- Shades a depth camera on a robot's wrist from sun and drips, and carries it.
- Camera: 90 × 25 × 25 mm with a flat back and two M3 threads 45 mm apart along its length. The outermost lens is 33 mm from the middle.
- Free view from the lenses: at least 27° toward the shaded side, and 35° to each end in the plane of the lenses.
- The cable leaves on the side opposite the shade.
- Bracket behind: a flat seat 36 mm wide, with two M4 threads 24 mm apart, square to the camera's length and centred on it.
- Loads: a 72 g camera, quick arm moves, brushes with twigs.
- 20 a year.

The view sets the depth. With the camera on a 4 mm back, its lenses lie 29 mm forward. A roof 72 mm deep, whose inner face is 25 mm above them, leaves 30° free. The side walls slope from the roof's edge down to 14 mm. At lens height they reach 46 mm, which leaves about 38° to each end.

The side opposite the roof is open, so the cable goes straight out and water can't collect.

The camera covers the screws to the bracket, so these are countersunk from inside. The camera's own screws enter from behind, 22.5 mm off the middle, where their heads clear the 36 mm seat.

Printed in ASA on its back, the hood needs no supports: all its 3 mm walls rise straight from the bed. ASA bears the sun.

The part in CadQuery (millimetres):

```python
"""Camera hood."""

import cadquery as cq

CLEAR = {3: 3.4, 4: 4.5, 5: 5.5, 6: 6.6, 8: 9, 10: 11, 12: 13.5}
SUNK_HEAD = 2.24  # ISO 10642, times the thread
CAMERA_SCREWS = 45
HOOD_WIDTH, HOOD_HEIGHT, HOOD_DEPTH, HOOD_WALL = 100, 56, 72, 3

HOOD_SPOTS = [(-12, 0), (12, 0)]
CAMERA_SPOTS = [(0, side * CAMERA_SCREWS / 2) for side in (1, -1)]

half = HOOD_HEIGHT / 2
inside = (
    cq.Workplane("XY")
    .box(HOOD_HEIGHT, HOOD_WIDTH - 2 * HOOD_WALL, HOOD_DEPTH, centered=(True, True, False))
    .translate((-HOOD_WALL, 0, HOOD_WALL + 1))
)
hood = (
    cq.Workplane("XZ")
    .polyline([(-half, 0), (half, 0), (half, HOOD_DEPTH), (half - 6, HOOD_DEPTH), (-half, 14)])
    .close()
    .extrude(HOOD_WIDTH / 2, both=True)
    .cut(inside)
    .copyWorkplane(cq.Workplane("XY", origin=(0, 0, HOOD_WALL + 1)))
    .pushPoints(HOOD_SPOTS)
    .cskHole(CLEAR[4], SUNK_HEAD * 4, 90)
    .pushPoints(CAMERA_SPOTS)
    .hole(CLEAR[3])
)

result = hood
```
